Two of these, one from each side, keep a press ram from being pushed forwards by its pinion, and they must be adjustable until the ram has no play. They share a plain 8.5 mm cross bore whose axis passes 11 mm in front of the axis of the 20 mm ram, which is hardened and chromed steel. An M10 screw pushes on the outer end of each; its thread reaches in to 14.5 mm from the ram's middle plane. The pair takes up to 965 N while the ram slides 25 mm up and down, 100,000 times, with grease. At the bottom the lever can press the ram's slide onto a depth stop 36.5 mm behind the ram's axis. This tips the ram forwards and loads the pair with about 2,200 N, while the ram stands still. Each press needs two, so 2,000 a year.

Sliding on hardened, chromed steel with only grease asks for a bearing metal, so the gib is phosphor bronze, turned from rod. At 8.4 mm it moves freely in the 8.5 mm bore.

One side is hollowed to the ram's 10 mm radius with a stock ball mill. The hollow meets the ram beside its foremost line, so a push inwards takes up play sideways and fore and aft together.

The hollow offers about 39 mm² towards the front on each gib: 965 / 78 = 12 MPa, modest for this bronze. At the depth stop it is 2,200 / 78 = 28 MPa, but without sliding, and far below the bronze's yield strength.

The gib is 15.5 mm long. Its inner end stays 1.5 mm from the middle plane, so the two never meet while they are adjusted. Its outer end lies at 17 mm, inside the threaded part of the bore, where the screw reaches it.

CAD program (OpenSCAD, mm):

```openscad
// Gib. z runs outwards along the cross bore from the ram's middle plane, x points back to the ram's axis.

$fn = 96;

ROOM_FRONT = -11;
GIB_D = 8.4;
GIB_FROM = 1.5;
GIB_TO = 17;
RAM_D = 20;
eps = 0.01;

// A place whose own z points along -Y, here parallel to the ram's axis.
module front(x, y, z) {
    translate([x, y, z]) rotate([90, 0, 0]) children();
}

module gib() {
    difference() {
        translate([0, 0, GIB_FROM])
            cylinder(d = GIB_D, h = GIB_TO - GIB_FROM);
        front(-ROOM_FRONT, 0, 0)  // hollowed to the ram
            cylinder(d = RAM_D, h = GIB_D + 2 * eps, center = true);
    }
}

gib();
```
